Four arms carry the suction cups of a glass lifter. Each arm plugs into a holder on the hub and must come out by hand, without tools. You are designing one holder.

Distances run outward from the hub's axis. The arm is a 40 × 40 mm square tube. At work its inner end is at 120 mm; pushed in for small panes, it is at 60 mm. A 12 mm clip pin locks it at 305 mm. The holder is welded between a hub plate and a round tie plate of 230 mm diameter, which stand 50 mm apart. Neighbouring holders lie at 66° and 114°. Hoses come through a 48 mm hole at the hub's centre and run on inside the arm.

If one vacuum circuit fails, two cups carry 300 kg, so one arm takes 1.5 kN at 850 mm. Site dirt, rough handling. 480 a year.

A square arm wants a square socket: it cannot turn, and the hose runs straight through. Hollow section of 50 × 50 × 4 mm fits between the two plates and leaves 42 mm inside. That is 1 mm round the arm, loose enough to slide when dirty, but only if the tube is ordered with its inner weld seam removed. Left in, the seam can stand 1 mm or more into the bore and take half of the 2 mm of play, and a dirty arm would jam.

The sleeve runs from 55 to 340 mm. At 55 mm it still covers the arm pushed fully in. It also keeps clear of the central hoses and of its neighbour, by about 18 mm at the closer pair. The outer end gives the arm 220 mm of engagement at work.

At the edge of the tie plate, 1.5 kN acts 735 mm away: 1.1 kN m, or about 115 MPa in S355.

The pin's hole is 12.4 mm, through both walls, 35 mm inside the mouth. Sawing, one jig-drilled hole and deburring, also inside the tube round the hole, finish it before it is welded to the hub and painted.

The part in CadQuery (millimetres):

```python
"""Arm sleeve."""

import cadquery as cq

SLEEVE, SLEEVE_WALL, SLEEVE_IN, SLEEVE_OUT, ARM_PIN_R = 50, 4, 55, 340, 305
LOCK_HOLE = 12.4
EDGE_BREAK = 0.3  # at 45 degrees, filed by hand on the edges of the sawn ends


def across(d, width, y=0, z=0):
    return cq.Workplane("YZ").center(y, z).circle(d / 2).extrude(width / 2, both=True)


def rounded_bar(w, h, r, y0, y1):
    return (
        cq.Workplane("XZ", origin=(0, y1, 0))
        .rect(w, h)
        .extrude(y1 - y0)
        .edges("|Y")
        .fillet(r)
    )


def tube(w, h, wall, y0, y1):
    """Cold-formed hollow section along y, w wide and h high, with its sawn ends deburred."""
    return (
        rounded_bar(w, h, 2 * wall, y0, y1)
        .cut(rounded_bar(w - 2 * wall, h - 2 * wall, wall, y0, y1))
        .faces("|Y")
        .edges()
        .chamfer(EDGE_BREAK)
    )


result = tube(SLEEVE, SLEEVE, SLEEVE_WALL, SLEEVE_IN, SLEEVE_OUT).cut(
    across(LOCK_HOLE, SLEEVE, ARM_PIN_R)
)
```
